Four film rollers in each machine run on fixed 10 mm pins, and each needs a collar that keeps it from walking off the open end. That makes 48 collars a year. The datum is the roller's front face. The bearing there lies flush with it, and its inner ring, 10 mm in the bore and 12.9 mm outside, stands still on the pin while the outer ring turns with the roller. The pin reaches 14 mm beyond the datum. Film is slipped over the roller from this end, so the collar should be no wider than the roller's 25 mm. The collar has to come off with a hand tool when a bearing is changed. Thrust is slight, only what the film causes as it wanders.

The collar may touch only the ring that stands still. It therefore has a nose 12.5 mm across and 1 mm long, just inside the inner ring's 12.9 mm. The body behind it stays 1 mm clear of the turning parts.

The body is 20 mm across and 8 mm long, below the roller's 25 mm, so film slides over it. It leaves 5 mm of wall around the pin for an M4 thread. One radial set screw is enough for the slight thrust, and loosens with a hexagon key. It sits in the middle of the body, 4 mm from either face.

Free-cutting steel turns quickly and holds that short thread well. Bore, nose and body come from one chucking before parting off, so the nose runs true to the 10.03 mm bore. Blackening is enough protection indoors.

CAD program (CadQuery, mm):

```python
"""Roller collar. Its nose bears on the inner ring only."""

import cadquery as cq

result = (
    cq.Workplane("XY")
    .circle(12.5 / 2)
    .extrude(1)
    .faces(">Z")
    .workplane()
    .circle(20 / 2)
    .extrude(8)
    .faces(">Z")
    .workplane()
    .hole(10.03)
    # the rims of the collar, then the top of the bore
    .edges(cq.selectors.RadiusNthSelector(-1))
    .chamfer(0.4)
    .faces(">Z")
    .edges(cq.selectors.RadiusNthSelector(0))
    .chamfer(0.4)
    # cross hole through one wall
    .cut(cq.Workplane("YZ", origin=(0, 0, 5)).circle(4 / 2).extrude(11))
)
```
